- Anchors the tail of a small linear actuator to the sliding sleeve that it moves.
- Datum: a flat on top of the sleeve, z = 0, directly under the actuator's pin. The actuator pulls and pushes along x.
- Sleeve: two M5 threads at x 0, y ±10.5.
- Actuator tail: a fork 16 mm wide with a 6 mm slot, rounded to 8 mm around an M6 pin at z 20. The slot ends 9.5 mm from the pin on the rod side.
- Force: 400 N, peak 500 N, both ways.
- Under a cover, but damp and shaken.
- 1,000 a year.

An upright tab in the actuator's slot loads the pin on both sides, so a T-shaped block does the job. It is milled from 6061-T6 flat bar; at this size and number a casting tool would not pay.

The tab is 5.5 mm thick, giving 0.5 mm of play in the slot, and 16 mm long, which stays clear of the slot's end. At its foot the peak load gives 500 N × 13.5 mm / 235 mm³ = 29 MPa, far below the alloy's strength. The pin hole is 6.1 mm, and the top edges are chamfered so that the fork drops on easily.

The base is 16 × 31 mm and 6.5 mm thick. With 5 mm screw heads on it the stack reaches z 11.5, just under the fork, whose underside is at z 12. A thicker base would foul it.

The part in OpenSCAD (millimetres):

```openscad
// Actuator bracket.

$fn = 96;

CLEAR_5 = 5.5;  // clearance hole
PIN_Z = 61;
TAIL_PLAY = 0.5;
FORK_LEAD = 0.8;
SLEEVE_TOP = 41;
BRACKET_L = 16;
BRACKET_W = 31;
BRACKET_T = 6.5;
BRACKET_TAB = 6;
BRACKET_SCREW_Y = 10.5;

BRACKET_PIN = PIN_Z - SLEEVE_TOP;
BRACKET_H = BRACKET_PIN + 7;

PIN_HOLE = 6.1;
eps = 0.01;

// Side view: y to the right, z up.
module profile() {
    tab = (BRACKET_TAB - TAIL_PLAY) / 2;

    translate([-BRACKET_W / 2, 0])
        square([BRACKET_W, BRACKET_T]);
    polygon([
        [-tab, 0],
        [tab, 0],
        [tab, BRACKET_H - FORK_LEAD],
        [tab - FORK_LEAD, BRACKET_H],
        [-tab + FORK_LEAD, BRACKET_H],
        [-tab, BRACKET_H - FORK_LEAD]
    ]);
}

module bracket() {
    difference() {
        rotate([90, 0, 90])
            linear_extrude(height = BRACKET_L, center = true)
                profile();

        for (y = [-BRACKET_SCREW_Y, BRACKET_SCREW_Y])
            translate([0, y, -eps])
                cylinder(d = CLEAR_5, h = BRACKET_T + 2 * eps);

        translate([0, 0, BRACKET_PIN])
            rotate([90, 0, 0])
                cylinder(d = PIN_HOLE, h = 2 * BRACKET_TAB, center = true);
    }
}

bracket();
```
